The battery in a small floor robot must not rattle when the robot is carried or bumps into furniture. This part fills the space between the battery and the hatch below it.

- Datum: centre of the hatch's flat inner face.
- The 184 g pack has two lower cells, 18.5 mm across, lying along x at y ±9.25. Their lowest lines are 2.0 to 2.2 mm above the face.
- Fixed pieces on the hatch leave 68 mm along x and 50 mm along y.
- It stays on the hatch when the owner changes the battery.
- Indoor use, with mild warmth from charging.
- Yearly need: 200,000.

The pack weighs only 1.8 N, so a soft pad can carry it and also take up the 0.2 mm spread in the gap. I cut it from 3 mm foam sheet. It is squeezed by 0.8 to 1.0 mm under the cells, about a third of its thickness, and keeps pressing the pack upward.

The cells are round, so they touch only along two strips. At 1 mm of squeeze, these reach from about 5 to 13.4 mm either side of the centre. A 30 mm width covers both with a small margin. The 56 mm length supports most of the cells and stays 6 mm clear of the fixed pieces at each end. Corners of 2 mm radius are less likely to peel. The flat underside is glued to the hatch.

The part in CadQuery (millimetres):

```python
"""Battery pad."""

import cadquery as cq

# this pad's walls are straight
result = (
    cq.Workplane("XY")
    .rect(56, 30)
    .extrude(3)
    .edges("|Z")
    .fillet(2)
)
```
